The front cap of a radio-controlled caravan mover has a window through which its switch and lamp are wired. Design the panel that closes this window and carries them.

Measured from the window's centre:
- the window is 74 mm wide and 50 mm high;
- the flat seat round it lies in a pocket 87 mm wide, from 41 mm below to 30.7 mm above;
- a brass M4 insert sits 32.5 mm below, on the centreline.

The panel carries a push button with an M12 body and a signal lamp with an M8 body. Each is held by a nut behind (14 and 10 mm across flats) and sealed by a flat washer in front. The button is also the emergency stop, so a gloved finger must find it without touching the lamp.

It faces sun and rain, and the joint has to keep out splashes. Our moulds open straight, without slides. 1,500 a year.

A flat moulded plate covers the window with a margin to glue on. At 85 × 70.5 mm it overlaps the opening by 5.5 mm at each side, and leaves 1 mm to the pocket's sides. Glue makes the splash seal, and one M4 screw through a 4.5 mm hole holds the plate while it sets.

ASA keeps its colour and toughness in sunlight. The wall is 3 mm, stiff enough to take a firm push on the button.

Button and lamp sit 44 mm apart, 22 mm either side of the middle and 10 mm below the window's centre, so a glove meets only one. Their holes are 12.2 and 8.2 mm, and both nuts lie well inside the window. On the centreline a tapering bulge, 4.4 mm high, runs down from the top; it is hollowed behind to keep the wall near 3 mm, and is 2.6 mm at its thinnest. All holes run in the mould's opening direction, and the edges have 1° of draft.

The model, in FreeCAD:

```python
"""Control panel, seen from the front with y up.

The window's centre is at x = 0, y = 130; the glued back face is at z = 0.
"""

import math

import FreeCAD as App
import Part
from FreeCAD import Vector

DRAFT = 1  # degrees, on mouldings
CLEAR = {3: 3.4, 4: 4.5, 5: 5.5, 6: 6.6, 8: 9}  # clearance holes
PANEL_W = 85
PANEL_Z = (90, 160.5)
PANEL_T = 3
PANEL_SCREW_Z = 97.5
NOSE_W, NOSE_L, NOSE_H = 22, 36, 5  # the cone for the bulge, which its end cut leaves 20.6 wide, 34 long and 4.4 high
BUTTON_AT = (-22, 120)
LAMP_AT = (22, 120)


def panel_outline(inset, z):
    x0, x1 = -PANEL_W / 2 + inset, PANEL_W / 2 - inset
    y0, y1 = PANEL_Z[0] + inset, PANEL_Z[1] - inset
    r = 2 - inset
    k = r * (1 - math.sqrt(0.5))  # from the corner to the middle of its arc

    def line(a, b):
        return Part.LineSegment(Vector(*a, z), Vector(*b, z)).toShape()

    def arc(a, b, c):
        return Part.Arc(Vector(*a, z), Vector(*b, z), Vector(*c, z)).toShape()

    return Part.Wire([
        line((x0 + r, y0), (x1 - r, y0)),
        arc((x1 - r, y0), (x1 - k, y0 + k), (x1, y0 + r)),
        line((x1, y0 + r), (x1, y1 - r)),
        arc((x1, y1 - r), (x1 - k, y1 - k), (x1 - r, y1)),
        line((x1 - r, y1), (x0 + r, y1)),
        arc((x0 + r, y1), (x0 + k, y1 - k), (x0, y1 - r)),
        line((x0, y1 - r), (x0, y0 + r)),
        arc((x0, y0 + r), (x0 + k, y0 + k), (x0 + r, y0)),
    ])


def panel_nose(inset):
    """The bulge: a slice of a cone that points down the panel."""
    top, wide = PANEL_Z[1] - 3 - inset, NOSE_W / 2
    radius = (wide ** 2 + NOSE_H ** 2) / (2 * NOSE_H)
    low = top - 2 * NOSE_L
    cone = Part.makeCone(radius - inset - 2 * NOSE_H, radius - inset, 2 * NOSE_L + 4,
                         Vector(0, low, PANEL_T + NOSE_H - radius), Vector(0, 1, 0))
    # the slice is closed by a floor and by a leaning cut at the top end
    floor, roof = (0 if inset else PANEL_T), PANEL_T + 2 * NOSE_H
    side = Part.makePolygon([
        Vector(-NOSE_W, low - 5, floor),
        Vector(-NOSE_W, top - 0.1 * (floor - PANEL_T), floor),
        Vector(-NOSE_W, top - 0.1 * (roof - PANEL_T), roof),
        Vector(-NOSE_W, low - 5, roof),
        Vector(-NOSE_W, low - 5, floor),
    ])
    return cone.common(Part.Face(side).extrude(Vector(2 * NOSE_W, 0, 0)))


def panel_outside():
    inset = PANEL_T * math.tan(math.radians(DRAFT))
    plate = Part.makeLoft([panel_outline(0, 0), panel_outline(inset, PANEL_T)], True, True)
    return plate.fuse(panel_nose(0)).removeSplitter()


outside = panel_outside()
holes = [(BUTTON_AT, 12.2), (LAMP_AT, 8.2)]

hollow = panel_nose(PANEL_T)
plate = outside.cut(hollow)
for place, across in [*holes, ((0, PANEL_SCREW_Z), CLEAR[4])]:
    plate = plate.cut(Part.makeCylinder(across / 2, PANEL_T + 2, Vector(*place, -1)))

result = plate.removeSplitter()
Part.show(result)
```
